Job: keep a 65 mm propeller off walls, on the outboard side of its motor. Heights are from the plate's underside, distances from the motor's axis.

The plate is 1.6 mm thick. Its end is 16 mm wide for 4.3 mm either way, then narrows to a 2.4 mm tip 11 mm outboard and to the 5.5 mm arm 10.2 mm inboard. A 1.9 mm hole sits 8.8 mm outboard, for a 1.7 x 8 tapping screw.

A rubber motor foot, 12.4 mm across, hangs through the plate. You must come off downward past it, leaving two 0.6 mm motor leads under the arm. The blades turn at height 15.4. Stay within 55 mm of the axis.

An add-on hangs on 1 mm pins parallel to the arm, 9.55 mm to each side and 4.1 mm below.

A wall at full thrust pushes sideways with 1.4 N. 40,000 a year, one shape for all corners.

This piece is hit more than any other, so it is moulded in polycarbonate. Symmetry lets one mould serve every corner.

A half rim, 1.6 mm wide and 2.2 mm high, runs 5.3 mm outside the blade tips at its closest. Three spokes pass below the blades and turn up outside them. If one spoke takes all 1.4 N, pushed straight inward, on a 15 mm lever to its thin part of 1.7 x 2.6 mm, the stress is about 19 MPa, against roughly 60 at yield. The middle spoke must pass under the plate's tip, so a gusset from the screw boss supports it.

The hub wraps the plate with 0.1 mm of play. Two catches reach 0.3 mm over its edges; openings in the floor beneath them let the mould pull straight. The 13.6 mm bore clears the foot, and a channel 2.2 mm wide lets the leads stay behind. Side pins form the four add-on holes. These are 1.1 mm wide, since 1 mm would leave the add-on's 1 mm pins no play. Flush with the hub's edge, the lugs round the holes would have a skin of about 0.05 mm beside each hole's mouth, too thin to fill, so their outer faces stand 0.5 mm further out, which makes it about 0.55 mm.

The model, in CadQuery:

```python
"""Guard. Z is the motor's axis, with zero on the ground, 14.9 mm below the underside of the plate, here called the frame; +x points outboard."""

import math
import cadquery as cq

SIDES = (-1, 1)
DRAFT = 1
PILOT_D = 1.35
BOSS_D = 3.6
GUARD_SCREW = 8.8  # outboard of the motor
FRAME_Z, FRAME_T = 14.9, 1.6
DECK_Z = FRAME_Z + FRAME_T
ARM_W, FRAME_EDGE_R = 5.5, 1.5
EYE_FLAT = 8
EYE_HALF = [(-10.2, ARM_W / 2), (-4.3, EYE_FLAT), (4.3, EYE_FLAT), (11, 1.2)]
RIM_Z, RIM_REACH, RIM_BOW, RIM_CORNER, RIM_W, RIM_H, RIM_TIP = 32, 38.6, 84, 7, 1.6, 2.2, 1
SPOKE_ANGLES = (-45, 0, 45)
SPOKE_W, SPOKE_H, SPOKE_KNEE_H, SPOKE_END_H = 1.7, 2.6, 3.4, 1.3
SPOKE_FLARE, SPOKE_FLARE_L = (1.4, 0.5), 6  # wider and deeper at the hub
SPOKE_BLEND, SPOKE_BLEND_L = 1.4, 2.4  # wider at the rim
SPOKE_ROOT, KNEE_SHARE, KNEE_Z, KNEE_R = (9, 14.9), 0.925, 21.6, 3.5
MIDDLE_SPOKE_ROOT = (9, 13.8)  # passes under the frame's tip
GUSSET_W, GUSSET_Z, GUSSET_TIP = 2.4, 10.8, (16, 14.9)  # from the screw's boss to the middle spoke's underside
HUB_R, HUB_BORE, HUB_FLOOR, HUB_PLAY = 11.5, 13.6, 1.4, 0.1
HUB_HALF = [(-10, 3.6), (-4.8, 12), (5.2, 12), (10.9, 2)]
CHEEK_L, CHEEK_TOP, SKIRT_Z, SKIRT_L = 10.6, 17.9, 9.3, (8.6, 14)
CHEEK_BLEND, CHEEK_SAG, SKIRT_R = 2.2, 0.4, 1
CATCH_L, CATCH_REACH, CATCH_PLAY, CATCH_SLOT_AT, CATCH_SLOT_L, CATCH_SLOT_W = 4, 0.3, 0.1, 9.7, 5.4, 1.1
CATCH_LAND = 0.2  # the ramp above it stands 20 degrees from the vertical
CHANNEL_W, CHANNEL_DEPTH, CHANNEL_END, CHANNEL_FLOOR = 2.2, 0.9, -8, 1.2  # for the motor's leads
LUG_HOLE_D, LUG_HOLE_AT, LUG_HOLE_Z, LUG_HOLE_FLOOR = 1.1, 9.55, 10.8, 3.7  # take the 1 mm pins of the optional full guards
LUG_OUT, LUG_SPAN = 0.5, 13  # the lugs stand out past the hub, for the skin beside their holes, and end clear of the spokes
GUARD_BOSS_Z, NOSE_ROOM, NOSE_ROOM_R = 8, (5.8, 6.4), 0.6

# The rim follows a square of four bowed sides half way round
RIM_SHIFT = RIM_BOW - RIM_REACH  # from the motor's axis to the centre of a side's arc
CORNER_AT = (math.sqrt(2 * (RIM_BOW - RIM_CORNER) ** 2 - RIM_SHIFT**2) - RIM_SHIFT) / 2  # x and y of a corner's centre


def mirrored(half):
    """A closed outline, anticlockwise, from its +y half listed toward +x."""
    return [(x, -y) for x, y in half] + half[::-1]


def oval(points):
    """A smooth closed section through twelve points, in two halves."""
    ways = [(points[(k + 1) % 12] - points[k - 1]) * 0.52 for k in (0, 6)]
    halves = [(points[:7], ways), ([*points[6:], points[0]], ways[::-1])]
    return cq.Wire.assembleEdges(
        [cq.Edge.makeSpline(half, tangents=ends, parameters=list(range(7)), scale=False) for half, ends in halves]
    )


def rim_side(along):
    """The distance of a bowed side from the motor's axis, at a distance along it from its middle."""
    return math.sqrt(RIM_BOW**2 - along**2) - RIM_SHIFT


def rim_path():
    """The rim's centre line."""
    end = CORNER_AT * RIM_BOW / (RIM_BOW - RIM_CORNER)  # where a side meets its corner
    side, middle = rim_side(end), CORNER_AT + RIM_CORNER / math.sqrt(2)
    return (
        cq.Workplane("XY", origin=(0, 0, RIM_Z))
        .moveTo(RIM_TIP, -rim_side(RIM_TIP))
        .threePointArc((end / 2, -rim_side(end / 2)), (end, -side))
        .threePointArc((middle, -middle), (side, -end))
        .threePointArc((RIM_REACH, 0), (side, end))
        .threePointArc((middle, middle), (end, side))
        .threePointArc((end / 2, rim_side(end / 2)), (RIM_TIP, rim_side(RIM_TIP)))
        .wire()
        .val()
    )


def spoke_path(angle):
    """A spoke's centre line, lying in the XZ plane."""
    reach = RIM_REACH if angle == 0 else CORNER_AT * math.sqrt(2) + RIM_CORNER
    points = [SPOKE_ROOT if angle else MIDDLE_SPOKE_ROOT, (KNEE_SHARE * reach, KNEE_Z), (reach - RIM_W / 2 + 0.1, RIM_Z)]
    return cq.Wire.makePolygon([cq.Vector(x, 0, z) for x, z in points]).fillet(KNEE_R)


def spoke(angle):
    """An oval rod that flares at the hub, deepens into a fin at its knee and blends into the rim."""
    path, count = spoke_path(angle), 24
    length = path.Length()
    knee = length - math.hypot(RIM_Z - KNEE_Z, 3)
    sections = []
    for k in range(count + 1):
        past = k / count * length - knee
        depth = SPOKE_H + (SPOKE_KNEE_H - SPOKE_H) * math.exp(-(past / 3.5) ** 2) - (SPOKE_H - SPOKE_END_H) * max(past / (length - knee), 0) ** 1.5
        flare = math.exp(-(k / count * length / SPOKE_FLARE_L) ** 2)
        blend = math.exp(-((1 - k / count) * length / SPOKE_BLEND_L) ** 2)
        width, depth = SPOKE_W + SPOKE_FLARE[0] * flare + SPOKE_BLEND * blend, depth + SPOKE_FLARE[1] * flare
        way = path.tangentAt(k / count)
        plane = cq.Plane(path.positionAt(k / count), way.cross(cq.Vector(0, 1, 0)), way)
        sections.append(oval([plane.toWorldCoords((depth / 2 * math.cos(t * math.pi / 6), width / 2 * math.sin(t * math.pi / 6), 0)) for t in range(12)]))
    return cq.Workplane(obj=cq.Solid.makeLoft(sections)).rotate((0, 0, 0), (0, 0, 1), angle)


floor_z, catch_y = FRAME_Z - HUB_FLOOR, EYE_FLAT + HUB_PLAY
at_floor = cq.Workplane("XY", origin=(0, 0, floor_z))

# Hub, with a cheek on each side of the frame's eye
hub = at_floor.circle(HUB_R).extrude(DECK_Z - floor_z).intersect(
    at_floor.polyline(mirrored(HUB_HALF)).close().extrude(DECK_Z - floor_z)
)
cheeks = (
    cq.Workplane("XZ")
    .moveTo(HUB_R, DECK_Z)
    .lineTo(0, DECK_Z)
    .lineTo(0, CHEEK_TOP)
    .lineTo(HUB_R - CHEEK_BLEND, CHEEK_TOP)
    .sagittaArc((HUB_R, DECK_Z), CHEEK_SAG)
    .close()
    .revolve(360, (0, 0, 0), (0, 1, 0))
    .intersect(cq.Workplane("XY").box(CHEEK_L, 3 * HUB_R, 3 * CHEEK_TOP))
)

# Skirts, with the lugs for the full guards
lug_r = HUB_R + LUG_OUT
lug_y = math.sqrt(lug_r**2 - (LUG_SPAN / 2) ** 2)
flank = (
    cq.Workplane("XZ")
    .polyline([(-SKIRT_L[0] / 2, SKIRT_Z), (SKIRT_L[0] / 2, SKIRT_Z), (SKIRT_L[1] / 2, floor_z), (-SKIRT_L[1] / 2, floor_z)])
    .close()
    .extrude(HUB_R + 1, both=True)
    .edges("|Y and <Z")
    .fillet(SKIRT_R)
)
skirts = (
    at_floor.moveTo(-LUG_SPAN / 2, catch_y)
    .lineTo(LUG_SPAN / 2, catch_y)
    .lineTo(LUG_SPAN / 2, lug_y)
    .threePointArc((0, lug_r), (-LUG_SPAN / 2, lug_y))
    .close()
    .extrude(SKIRT_Z - floor_z, taper=DRAFT)
    .mirror("XZ", union=True)
    .intersect(flank)
    .cut(
        cq.Workplane("XY", origin=(0, 0, SKIRT_Z))
        .rect(CATCH_SLOT_L + 0.2, 2 * CATCH_SLOT_AT + CATCH_SLOT_W + 0.2)
        .extrude(floor_z - SKIRT_Z, taper=DRAFT)
    )
)
for side in SIDES:
    skirts = skirts.cut(
        cq.Workplane("YZ", origin=(side * LUG_HOLE_FLOOR, 0, 0))
        .pushPoints([(s * LUG_HOLE_AT, LUG_HOLE_Z) for s in SIDES])
        .circle(LUG_HOLE_D / 2)
        .extrude(side * HUB_R)
    )

# Screw boss
boss = at_floor.center(GUARD_SCREW, 0).circle(BOSS_D / 2 + 0.1).extrude(GUARD_BOSS_Z - floor_z, taper=DRAFT)

# Gusset, which carries the middle spoke past the frame's tip
gusset = (
    cq.Workplane("XY", origin=(0, 0, FRAME_Z + 1))
    .polyline(mirrored([(GUARD_SCREW, GUSSET_W / 2 + 0.2), (GUSSET_TIP[0], SPOKE_W / 2 - 0.15)]))
    .close()
    .extrude(GUSSET_Z - FRAME_Z - 1, taper=DRAFT)
    .intersect(
        cq.Workplane("XZ")
        .polyline([(GUARD_SCREW, GUSSET_Z), GUSSET_TIP, MIDDLE_SPOKE_ROOT])
        .close()
        .extrude(GUSSET_W, both=True)
    )
)
guard = hub.union(cheeks).union(skirts).union(boss).union(gusset)

# Rim and spokes
rim = rim_path()
guard = guard.union(
    cq.Workplane(cq.Plane(rim.positionAt(0), (0, 0, 1), rim.tangentAt(0))).ellipse(RIM_H / 2, RIM_W / 2).sweep(rim)
)
for angle in SPOKE_ANGLES:
    guard = guard.union(spoke(angle))

# Seat for the eye, open toward the arm and at the screw
at_frame = cq.Workplane("XY", origin=(0, 0, FRAME_Z))
eye = (
    at_frame.polyline(mirrored(EYE_HALF))
    .close()
    .offset2D(HUB_PLAY, "intersection")
    .extrude(CHEEK_TOP - FRAME_Z)
    .edges("|Z")
    .filter(lambda e: e.Center().x > EYE_HALF[0][0] + 1)
    .fillet(FRAME_EDGE_R + HUB_PLAY)
)
nose_room = (
    cq.Workplane("XY", origin=(GUARD_SCREW, 0, FRAME_Z))
    .box(*NOSE_ROOM, CHEEK_TOP - FRAME_Z, centered=(True, True, False))
    .edges("|Y")
    .fillet(NOSE_ROOM_R)
)
guard = (
    guard.cut(eye)
    .cut(at_frame.center(-HUB_R, 0).rect(HUB_R, 10).extrude(CHEEK_TOP - FRAME_Z))
    .cut(nose_room)
    .cut(at_floor.circle(HUB_BORE / 2).extrude(HUB_FLOOR))
    .cut(at_floor.rect(CATCH_L + 0.6, 2 * catch_y).extrude(HUB_FLOOR))
)

# Channel: the leads lie between guard and frame, so that the guard comes off without them.
guard = (
    guard.union(
        at_floor.center((HUB_HALF[0][0] + CHANNEL_END) / 2, 0)
        .rect(CHANNEL_END - HUB_HALF[0][0], CHANNEL_W + 3)
        .extrude(HUB_FLOOR - CHANNEL_DEPTH - CHANNEL_FLOOR, taper=DRAFT)
    )
    .cut(
        cq.Workplane("XY", origin=(-HUB_R, 0, FRAME_Z - CHANNEL_DEPTH))
        .box(HUB_R, CHANNEL_W, CHANNEL_DEPTH, centered=(False, True, False))
    )
    .cut(
        cq.Workplane("XY", origin=(CHANNEL_END, 0, floor_z))
        .box(-CHANNEL_END, CHANNEL_W, HUB_FLOOR, centered=(False, True, False))
    )
)

# Catches; the hub's floor bends to let them by
catch_z = DECK_Z + CATCH_PLAY
catches = (
    cq.Workplane("YZ")
    .polyline([(EYE_FLAT - CATCH_REACH, catch_z), (catch_y, catch_z), (catch_y, CHEEK_TOP), (EYE_FLAT - CATCH_REACH, catch_z + CATCH_LAND)])
    .close()
    .extrude(CATCH_L / 2, both=True)
    .mirror("XZ", union=True)
)
guard = (
    guard.union(catches)
    .cut(
        at_floor.pushPoints([(0, side * CATCH_SLOT_AT) for side in SIDES])
        .slot2D(CATCH_SLOT_L, CATCH_SLOT_W)
        .extrude(CHEEK_TOP - floor_z)
    )
    .cut(
        cq.Workplane("XY", origin=(GUARD_SCREW, 0, GUARD_BOSS_Z))
        .circle(PILOT_D / 2)
        .extrude(FRAME_Z - GUARD_BOSS_Z)
    )
)

result = guard
```
